Over a centrifuge's spinning chamber, two half covers close round its still head; this is the half on the +y side, 300 a year. The origin is on the spindle axis at the top of the cap below, x rearward. The 34 mm head reaches 5.3 high, with a tube above, and the other half presses it toward +y with 34 N; this half must centre it. It swings 50° on a 5 mm pivot at (38, 0), whose 8 mm head starts 8 high; the other half fills the lower 5 mm there. A 4.96 mm screw at (-41, 0), with a 10 mm head from 7 high, sets the shut position. An M4 catch pin at (-37, 7) stands on a surface 10 high and pulls with up to 130 N. A 4 mm spring bolt rises 3.8 at (-21.5, 37.2), a 5 mm stop pin rises 3 at (33.3, 17.4), and a switch at (-32, 22.4) needs a 6 × 3 magnet.

Centring the head calls for rigid faces, so this half is milled from 7075-T6 and anodised. Two flats at 45° and 135°, each 17 mm from the axis, form a V that fits the 34 mm head. The pocket is 6 mm deep in 10 mm of metal; the 30 mm hole above it lets the tube through but holds the head down.

The screw's opening is 5.4 mm wide and shifted 0.22 mm, so its +y side touches the screw exactly when the V is on the spindle axis. The knuckle uses only the upper half of the thickness, above its partner.

A 45° conical ramp at the straight edge pushes the spring bolt down during closing, until it enters a 4.5 mm pocket. A 2 mm hole above that pocket lets a pin release it by hand. An arc-shaped groove guides the stop pin and ends the 50° swing.

The part in OpenSCAD (millimetres):

```openscad
// Far cover. Here z = 0 is the bench: the top of the cap lies at z = 319, its underside at CAP_Z, and this half's underside at COVER_Z.

$fn = 96;
eps = 0.01;

CAP_Z = 309;
COVER_R = 47;
COVER_Z = 319.1;
COVER_T = 10;
COVER_HOLE = 30;
COVER_FLAT = 44.5;
PIVOT_X = 38;
KNUCKLE_R = 6.5;
COVER_SWING = 50;
HEAD_POCKET = 35.2;  // bore and depth round the chamber's head, and the directions of the two flats that centre it
HEAD_ROOM = 6;
HEAD_VEE = [45, 135];
HOLD_AT = [-41, 0];  // a shoulder screw under the latch holds the covers' front down
HOLD_L = 17;
HOLD_HEAD = [10, 3];
STOP_RADIUS = 18;
STOP_ANGLE = 105;
STOP_PAST = 1;
STOP_PIN = [5, 20];
CATCH_AT = [-37, 7];
WELL_PCD = 78;
LOCK_BOLT = 4;
LOCK_STROKE = 4;
LOCK_PCD = 86;
LOCK_ANGLE = 120;
REED_ANGLE = 145;
HEAD_D = 34;
PIVOT_D = 5;
PIVOT_L = 18;

function polar(radius, angle, centre = [0, 0]) = centre + radius * [cos(angle), sin(angle)];

REED = polar(WELL_PCD / 2, REED_ANGLE);
LOCK = polar(LOCK_PCD / 2, LOCK_ANGLE);
PIVOT = [PIVOT_X, 0];
COVER_TOP = COVER_Z + COVER_T;
KNUCKLE_Z = COVER_Z + COVER_T / 2 + 0.05;
SPLIT_Y = 0.1;

COVER_BEVEL = [4, 30];
COVER_POCKET = 3.5;
PIVOT_HEAD = [8, 2];
PIVOT_SEAT = CAP_Z + PIVOT_L - 0.1;
HOLD_SEAT = CAP_Z + HOLD_L - 0.1;
HOLD_D = PIVOT_D - 0.04;
HOLD_SLOT = PIVOT_D + 0.4;
HOLD_SLOT_AT = [HOLD_AT[0], (HOLD_D - HOLD_SLOT) / 2];  // the far half bears on the screw, and so puts its V on the spindle's axis
LOCK_POCKET = [LOCK_BOLT + 0.5, LOCK_STROKE + 0.2];
LOCK_RELEASE = 2;
LOCK_RAMP_AT = [PIVOT_X - norm(LOCK - PIVOT), 0];  // where a closing cover meets its bolt
LOCK_RAMP = 5;


// A round hole, d across, from z0 up to z1.
module bore(at, d, z0, z1) {
    translate([at[0], at[1], z0]) cylinder(d = d, h = z1 - z0);
}

// Half a ring, with a flat beside the pivot and a heel that clears the other half as it swings.
module half_ring() {
    heel = polar(30, COVER_SWING + 10, [PIVOT_X, SPLIT_Y]);
    difference() {
        intersection() {
            circle(COVER_R, $fn = 240);
            polygon([[-60, SPLIT_Y], [PIVOT_X, SPLIT_Y], heel, [60, 60], [-60, 60]]);
        }
        translate([COVER_FLAT, -30]) square([20, 60]);
        circle(d = COVER_HOLE);
    }
}

// The level that carries the knuckle, with its two inner corners filleted.
module knuckle_outline() {
    fillet = 2.2;
    half_ring();
    offset(r = -fillet) offset(delta = fillet) {
        intersection() {
            half_ring();
            translate(PIVOT) circle(14);
        }
        translate(PIVOT) circle(KNUCKLE_R);
    }
}

// The level that clears the other half's knuckle, with the corner beside it rounded.
module clear_outline() {
    fillet = 2.6;
    clear_r = KNUCKLE_R + 0.3;
    y = SPLIT_Y + fillet;
    x = PIVOT_X - sqrt(pow(clear_r + fillet, 2) - y * y);
    difference() {
        half_ring();
        translate(PIVOT) circle(clear_r);
        difference() {
            polygon([[x, y], [x, -1], [PIVOT_X, -1], PIVOT]);
            translate([x, y]) circle(fillet);
        }
    }
}

// The room for the chamber's head; two flats make a V that fits it.
module head_pocket() {
    fillet = 6;
    offset(r = fillet) offset(delta = -fillet)
        difference() {
            circle(d = HEAD_POCKET, $fn = 180);
            for (angle = HEAD_VEE)
                rotate(angle) translate([HEAD_D / 2, -6]) square([2, 12]);
        }
}

// The arc in which the stop pin runs. It ends the opening; a shut half lies on the hold-down screw.
module stop_groove() {
    start = STOP_ANGLE - STOP_PAST;
    end = STOP_ANGLE + COVER_SWING;
    width = STOP_PIN[0] + 0.1;
    translate([PIVOT_X, 0, COVER_Z - eps]) {
        rotate(start)
            rotate_extrude(angle = end - start, $fn = 180)
                translate([STOP_RADIUS - width / 2, 0]) square([width, COVER_POCKET + eps]);
        for (angle = [start, end])
            rotate(angle) translate([STOP_RADIUS, 0, 0]) cylinder(d = width, h = COVER_POCKET + eps);
    }
}

module bevel() {
    rotate_extrude($fn = 240)
        polygon([
            [COVER_R - COVER_BEVEL[0], COVER_TOP],
            [COVER_R + 1, COVER_TOP - (COVER_BEVEL[0] + 1) * tan(COVER_BEVEL[1])],
            [COVER_R + 1, COVER_TOP + 1],
            [COVER_R - COVER_BEVEL[0], COVER_TOP + 1]
        ]);
}

// The far half has the upper knuckle.
module far_cover() {
    difference() {
        union() {
            translate([0, 0, COVER_Z]) linear_extrude(KNUCKLE_Z - COVER_Z + eps) clear_outline();
            translate([0, 0, KNUCKLE_Z]) linear_extrude(COVER_TOP - KNUCKLE_Z) knuckle_outline();
        }
        bevel();
        bore(PIVOT, PIVOT_D, COVER_Z - eps, COVER_TOP + eps);
        translate([0, 0, COVER_Z - eps]) linear_extrude(HEAD_ROOM + eps) head_pocket();
        bore(HOLD_SLOT_AT, HOLD_SLOT, COVER_Z - eps, COVER_TOP + eps);  // each half slides under the head of the hold-down screw
        bore(HOLD_AT, HOLD_HEAD[0] + 0.4, HOLD_SEAT, COVER_TOP + eps);
        stop_groove();
        bore(LOCK, LOCK_POCKET[0], COVER_Z - eps, COVER_Z + LOCK_POCKET[1]);  // for the lock bolt
        bore(LOCK, LOCK_RELEASE, COVER_Z - eps, COVER_TOP + eps);  // without power, a pin pushed in here frees the cover
        translate([LOCK_RAMP_AT[0], LOCK_RAMP_AT[1], COVER_Z - eps])  // pushes the bolt down as the cover shuts
            cylinder(r1 = LOCK_RAMP + eps, r2 = 0, h = LOCK_RAMP + eps);
        bore(REED, 6.05, COVER_Z - eps, COVER_Z + 3.1);  // for the magnet
        bore(CATCH_AT, 4, COVER_Z - eps, COVER_TOP + eps);
        bore(PIVOT, PIVOT_HEAD[0] + 0.4, PIVOT_SEAT, COVER_TOP + eps);
    }
}

far_cover();
```
